- Closes the top of a boat's hollow pedestal and takes the bolted mast.
- The pedestal is welded from 3 mm aluminium. Its open top is 105 mm fore and aft by 244 mm across, inside the walls, and there is no room for a spanner in it.
- The mast's foot is an 8 mm plate of 105 x 244 mm, with four stainless M8 x 20 screws on 56 mm fore and aft by 208 mm across, centred on the pedestal.
- Five leads, 5 to 10 mm thick and spread over 62 mm across, drop from mast to pedestal on the centreline. They have to be threaded through by hand.
- Mast and sensors: 16 kg, centred 300 mm ahead of the pedestal's middle; slams of 5 g.
- The mast comes off for transport. Salt spray.
- 20 a year.

At 5 g the mast weighs 785 N and tips forward about the step's front edge with 785 × 0.2475 = 194 N m. The two rear screws, 80 mm from that edge, hold about 1.2 kN each.

Nuts cannot be reached inside the pedestal, so the plate itself carries the threads. That sets its thickness: an M8 x 20 screw through the 8 mm foot leaves 12 mm, and a 12 mm plate uses all of it, one and a half diameters. The pedestal's 3 mm sheet could not hold a thread that must be undone often.

The plate is laser-cut from 5052-H32 to 105 x 244 mm. It meets the walls corner to corner, so the weld fills an open seam. It is tapped after welding, so that heat does not spoil the threads. Salt spray would seize stainless screws in bare aluminium, so they are coated with anti-seize paste each time the mast goes on.

A 50 x 100 mm opening with 15 mm corners passes the leads with room for fingers. It leaves the metal round the four screws whole.

CAD program (CadQuery, mm):

```python
"""Mast step. x runs forward, y to port and z up; the middle of the pedestal's open top is at x = 372.5, y = 0, z = 1392."""

import cadquery as cq

STEP_X = (320, 425)
STEP_HALF = 122
STEP_Z = 1392
STEP_T = 12
MAST_BOLTS = (56, 208)
MAST_WAY = (50, 100)

step = cq.Workplane("XY", origin=(sum(STEP_X) / 2, 0, STEP_Z))

window = step.rect(*MAST_WAY).extrude(STEP_T).edges("|Z").fillet(15)

result = (
    step.rect(STEP_X[1] - STEP_X[0], 2 * STEP_HALF)
    .extrude(STEP_T)
    .cut(window)
    .copyWorkplane(step)
    .rarray(*MAST_BOLTS, 2, 2)
    .circle(8 / 2)
    .cutThruAll()
)
```
